- Closes a USB port in the curved wall of a small drone's electronics bay. It must stay in during flight and knocks, and come out by finger, without a tool. 5,000 a year.
- Datum: radii from the rotor's axis, z from the ground, y across from the line between the rotor's axis and the bay's centre, positive to the left as seen from the bay.
- Outer wall face: radius 40.2 at z 10.2, leaning out above that to radius 40.4 at z 15.7. Below, it leans out 5° and curves at R6.8 toward z 3.6; the flat underside cuts the curve off at z 3.7.
- Rebate in that face: y −7.8 to 14.6 at z 10.2, top at z 15.7, sides closing upward at 3°, corners R1.5, lower end at radius 44.4.
- Ledge in the rebate: 1 wide at the sides and top, faces at radii 41.0 and 42.0 at z 20.2, both leaning out 1.5° downward. The first curves at R5.4 into a floor at z 4.5. The window inside it has a flat sill at z 6.4, from radius 43.4 to 45.4.
- Air flows past the outer face. Dust and grass outside.

The plug has to hold without a fastener and still come out by finger, so it must fold: silicone, compression moulded.

A flange 0.6 to 1.1 mm thick fills the rebate, 0.05 mm clear at its edge, and stops against the ledge. It can't be pushed into the bay, and its face follows the curved wall so the air passes smoothly. The neck is 0.1 mm larger than the window all round, for a light squeeze. Behind the ledge a lip 0.8 mm thick stands 0.4 mm over the window's edge and snaps in; the neck runs on 0.6 mm past it as a lead-in. The heel lies on the sill at z 6.4.

A tab 6 mm wide reaches out under the bay and stays 2.3 mm off the ground. Pulling it peels the lip out from one end, which takes less force than drawing the whole lip at once. Five ribs stand 0.4 mm proud of the outer face.

CAD program (CadQuery, mm):

```python
"""USB port plug. The origin is on the ground under the bay's centre; the rotor's axis stands at x = 64, y = 0."""

import math
import cadquery as cq

WHEELBASE = 128
ROTOR = WHEELBASE / 2 / math.sqrt(2)
DRAFT, LEAD_IN = 1, 0.3
SHUT_OFF = 3  # the edges of ports, windows and notches lean so much where a mould's halves shut on each other
BORE_R = 40.2
RING_LO = 10.2
WALL = 1.2
BAY_RIM, BAY_LO, BOWL_R, BOWL_LEAN = 18.2, 3.7, 6.8, 5
BOWL_INNER_R = 5
GILL_PITCH = 3.1
PORT_END_R, PORT_R = 44.4, 1.5  # a port runs down round the bowl to this radius from its rotor
USB_PORT = dict(left=-7.8, right=14.6, top=15.7, ribs=3.1)  # y of its sides at z 10.2, z of its top, and y of the plug's middle rib
PORT_LEDGE, PORT_SEAT, PORT_FRAME_T, PORT_FRAME_W = 1, 0.4, 0.6, 1  # the rebate's ledge, its seat's distance from the wall's inside, and the frame that backs it
PORT_SILL = 6.4  # the plug's heel lies on it
PLUG_RIBS, PLUG_RIB_W, PLUG_RIB_H, PLUG_RIB_TOP = 5, 1.3, 0.4, 11.6
PLUG_TIGHT, PLUG_LIP, PLUG_LIP_T = 0.1, 0.4, 0.8  # neck and lip are so much larger than the window
PULL_TAB, PULL_TAB_W = [(42.1, 6.1), (43.7, 4.7), (44.6, 3.7, 1), (47, 3, 0.3), (46.8, 2.2, 0.3), (44, 3, 2)], 6  # r and z of the tab under each plug


def outline(plane, corners):
    """A closed wire with these corners, each rounded by its radius."""
    points = [cq.Vector(c[0], c[1]) for c in corners]
    wire = cq.Workplane(plane)
    for k, (p, corner) in enumerate(zip(points, corners)):
        back, on = (points[k - 1] - p).normalized(), (points[(k + 1) % len(points)] - p).normalized()
        half = back.getAngle(on) / 2
        r = corner[2] if len(corner) > 2 else 0
        a, b = (p + way * (r / math.tan(half)) for way in (back, on))
        wire = wire.lineTo(a.x, a.y) if k else wire.moveTo(a.x, a.y)
        if r:
            middle = p + (back + on).normalized() * (r / math.sin(half) - r)
            wire = wire.threePointArc((middle.x, middle.y), (b.x, b.y))
    return wire.close()


def spread(count, pitch):
    return [(k - (count - 1) / 2) * pitch for k in range(count)]


def lean(height, angle=DRAFT):
    return height * math.tan(math.radians(angle))


def across_x(corners, length):
    """A side profile (y, z), drawn from x = 0."""
    return outline("YZ", corners).extrude(length)


def bay_lining(inset=0.0):
    """Profile (r, z) of a rotor's side of the bay's inner wall, which runs down into the floor."""
    r, floor, far = BORE_R + WALL + inset, BAY_LO + WALL + inset, BORE_R + 3 * BOWL_R
    return [(0, -1), (far, -1), (far, floor), (r + lean(BAY_RIM + 2 - floor, 1.5 * DRAFT), floor, BOWL_INNER_R - inset), (r, BAY_RIM + 2), (0, BAY_RIM + 2)]


def round_rotor(corners):
    """A profile (r, z) revolved about the rotor that lies along +x, on the side toward the bay."""
    return (
        outline("XZ", corners)
        .revolve(60, (0, 0, 0), (0, 1, 0))
        .rotate((0, 0, 0), (0, 0, 1), 150)
        .translate((WHEELBASE / 2, 0, 0))
    )


def port_way(port, bigger=0.0, sill=None):
    """A port's outline, grown all round, through the bay's wall along +x toward that port's rotor. Over a sill it runs on past the frame."""
    left, right, top, end = port["left"] - bigger, port["right"] + bigger, port["top"] + bigger, PORT_END_R + bigger
    below, above = lean(RING_LO, SHUT_OFF), lean(top - RING_LO, SHUT_OFF)
    corner, past = PORT_R + bigger, PORT_END_R + PORT_FRAME_W + LEAD_IN
    way = across_x([(left - below, 0), (right + below, 0), (right - above, top, corner), (left + above, top, corner)], WHEELBASE / 2 - BORE_R + 5)
    inward = [(end + lean(BAY_LO - sill), sill), (past, sill), (past, BAY_RIM)] if sill else [(end - lean(BAY_RIM - BAY_LO), BAY_RIM)]
    return way.intersect(round_rotor([(1, -1), (end + lean(BAY_LO + 1), -1), *inward, (1, BAY_RIM)]))


def skin(proud):
    r, floor = BORE_R - proud, BAY_LO - 0.1 - proud
    return [(r + lean(RING_LO - BAY_LO, BOWL_LEAN), floor, BOWL_R), (r, RING_LO), (r + 0.4, BAY_RIM), (r + 2 * BOWL_R, BAY_RIM), (r + 2 * BOWL_R, floor)]


port = USB_PORT
w, middle = PLUG_RIB_W / 2, port["ribs"]

flange = port_way(port, -0.05).intersect(round_rotor(bay_lining(-PORT_SEAT)))
lip = (
    port_way(port, PLUG_LIP - PORT_LEDGE)
    .intersect(round_rotor(bay_lining(PORT_FRAME_T + PLUG_LIP_T)))
    .cut(round_rotor(bay_lining(PORT_FRAME_T)))
)
plug = (
    port_way(port, PLUG_TIGHT - PORT_LEDGE, PORT_SILL - PLUG_TIGHT)
    .intersect(round_rotor(bay_lining(PORT_FRAME_T + PLUG_LIP_T + 2 * LEAD_IN)))  # the neck runs on past the lip, and leads it in
    .union(flange)
    .union(lip)
    .intersect(round_rotor(skin(0)))
)

rib_skin = round_rotor(skin(PLUG_RIB_H))
rib_way = port_way(port, -PORT_LEDGE - LEAD_IN)
for t in spread(PLUG_RIBS, GILL_PITCH):
    t += middle
    rib = across_x([(t - w, 0), (t + w, 0), (t + w, PLUG_RIB_TOP, w - 0.1), (t - w, PLUG_RIB_TOP, w - 0.1)], WHEELBASE / 2)
    plug = plug.union(rib.intersect(rib_skin).intersect(rib_way))

tab_width = cq.Workplane("XY", origin=(0, middle, 0)).box(ROTOR, PULL_TAB_W, RING_LO, centered=(False, True, False))
plug = plug.union(round_rotor(PULL_TAB).intersect(tab_width))

result = plug
```
